A crusher's discharge gap is set by plates stacked between its toggle seat and rear beam, and this is the fine one: three go with three 8 mm plates, 120 a year, and the gap, which changes 1.15 mm for each millimetre of stack, must be adjustable in steps of 5 mm or less. Heights are from the two ledges, 890 mm apart, on which the stack stands: the beam's face is 820 mm wide and reaches 281 mm up, a 36 mm jack screw crosses the stack 121 mm up in the middle, and 24 mm draw bolts cross it 151 mm up and 270 mm to each side. The stack carries 552 kN in rain and dust, and each plate must lift out by hand with the bolts in place, by hooks that have room in notches 180 mm off the middle at the beam's top edge.

At 2 mm thick, one shim moves the gap 2 × 1.15 = 2.3 mm, well inside the 5 mm step. Three of them with three 8 mm plates make every even stack from 2 to 30 mm.

The load only squeezes the plate. Over roughly 200,000 mm² of contact, 552 kN is under 3 MPa on average, so laser-cut S235 is ample.

The slots are open at the bottom, so the shim lifts straight off the bolts. The middle one is 42 mm wide and the outer two 28 mm, which leaves 3 and 2 mm a side for dirt and a crooked lift. The mouths and outer corners are rounded to 8 mm.

The shim is 930 mm wide and stands 20 mm onto each ledge. Its 281 mm height brings it level with the top of the beam's face. Two slots of 60 x 20 mm, centred 25 mm below the top edge, take the hooks. It weighs under 4 kg.

The part in build123d (millimetres):

```python
"""Thin shim."""

from build123d import *

ABUTMENT_TOP = 375
GUIDE_Z = (100, 381)
GUIDE_RELIEF = 6
SLOT_X = 180
SHIMS, SHIM_HALF = (8, 8, 8, 2, 2, 2), 465  # all in for a gap of 25 between new plates; each 2 taken out widens it by 2.3
SHIM_FOOT, SHIM_HOOK, SHIM_HOOK_DROP = GUIDE_Z[0] - GUIDE_RELIEF, (60, 20), 25
JACK_D = 36
JACK_Z = 215
DRAW_D = 24
DRAW_X = 270
DRAW_Z = 245
SIDES = (1, -1)
thick = min(SHIMS)

height = ABUTMENT_TOP - SHIM_FOOT
with BuildPart() as plate:
    with BuildSketch() as outline:
        Rectangle(2 * SHIM_HALF, height, align=(Align.CENTER, Align.MIN))
        SlotCenterToCenter(2 * (JACK_Z - SHIM_FOOT), JACK_D + 6, rotation=90, mode=Mode.SUBTRACT)
        with GridLocations(2 * DRAW_X, 0, 2, 1):
            SlotCenterToCenter(2 * (DRAW_Z - SHIM_FOOT), DRAW_D + 4, rotation=90, mode=Mode.SUBTRACT)
        fillet([v for v in outline.vertices() if not 1 < v.Y < height - 1], 8)
        with Locations(*[(s * SLOT_X, height - SHIM_HOOK_DROP) for s in SIDES]):
            SlotOverall(*SHIM_HOOK, mode=Mode.SUBTRACT)
    extrude(amount=thick)

result = plate.part
```
